On the motor side of a winch drum, this flange keeps 6.35 mm wire rope on the barrel and lets the rope's end out to a clamp behind it. It joins a steel collar of 68 mm diameter; the rope builds up to a radius of 60.4 mm, and flange and clamp turn together inside a support with a hub of 39 mm radius and a cup of 77 mm radius. The clamp is a 32 x 16 mm plate with two M6 threads 16 mm apart, must be worked from the winding side without snagging the rope, and holds 0.96 kN while the wound layers push outward on the flange; 3,000 drums are built a year, for use outdoors.

A flat steel disc does all of this: S355, 8 mm thick, laser cut with its slot and welded to the collar through a bore of 68.3 mm. At 151 mm across it stands 15 mm above the last rope layer and clears the cup by over 1 mm.

The rope can't turn a sharp corner, so it slants through at 25°. It then needs 8 / tan 25° + 6.35 / sin 25° = 32 mm of slot, and I give it 40 x 7.5 mm.

The two clamp screws sit 43 and 59 mm to one side of the axis and 24 mm up. There the plate sweeps radii of 41 to 72 mm, between hub and cup. Their holes are countersunk on the winding side, so the heads lie flush under the rope. The countersinks are 3.4 mm deep and leave 4.6 mm of plate. Powder coat goes on after welding.

The model, in FreeCAD:

```python
"""Anchor flange."""

import FreeCAD as App
import Part
from FreeCAD import Vector

CLEAR = {3: 3.4, 5: 5.5, 6: 6.6, 8: 8.5, 10: 11}  # clearance holes
FLANGE_D = 151
FLANGE_T = 8
COLLAR_D = 68
ANCHOR_XY = (51, 24)
ANCHOR_PITCH = 16
ROPE_SLOT = (40, 7.5)
ROPE_SLOT_Y = -6


def ring(outer, bore, length):
    return Part.makeCylinder(outer / 2, length).cut(Part.makeCylinder(bore / 2, length))


def make_drum_flange():
    return ring(FLANGE_D, COLLAR_D + 0.3, FLANGE_T)


ANCHOR_SCREWS = [(ANCHOR_XY[0] + side * ANCHOR_PITCH / 2, ANCHOR_XY[1]) for side in (-1, 1)]


def make_slot(x, y, length, width, height):
    """Upright slot, its length along Y, centred on (x, y)"""
    r = width / 2
    s = length / 2 - r
    a = Vector(x + r, y - s, 0)
    b = Vector(x + r, y + s, 0)
    c = Vector(x - r, y + s, 0)
    d = Vector(x - r, y - s, 0)
    wire = Part.Wire([
        Part.LineSegment(a, b).toShape(),
        Part.Arc(b, Vector(x, y + s + r, 0), c).toShape(),
        Part.LineSegment(c, d).toShape(),
        Part.Arc(d, Vector(x, y - s - r, 0), a).toShape(),
    ])
    return Part.Face(wire).extrude(Vector(0, 0, height))


def make_csk_hole(x, y, diameter, csk_diameter):
    """Through hole with a 90 degree countersink in the top face"""
    r = csk_diameter / 2
    hole = Part.makeCylinder(diameter / 2, FLANGE_T, Vector(x, y, 0))
    # at 90 degrees the cone is as deep as its radius
    csk = Part.makeCone(0, r, r, Vector(x, y, FLANGE_T - r))
    return hole.fuse(csk)


def make_anchor_flange():
    """The motor-side flange, with the slot that leads the rope's end out to its anchor"""
    rope_slot = make_slot(ANCHOR_XY[0], ROPE_SLOT_Y, *ROPE_SLOT, FLANGE_T)
    flange = make_drum_flange().cut(rope_slot)
    for x, y in ANCHOR_SCREWS:
        flange = flange.cut(make_csk_hole(x, y, CLEAR[6], 2.24 * 6))
    return flange.removeSplitter()


result = make_anchor_flange()
Part.show(result)
```
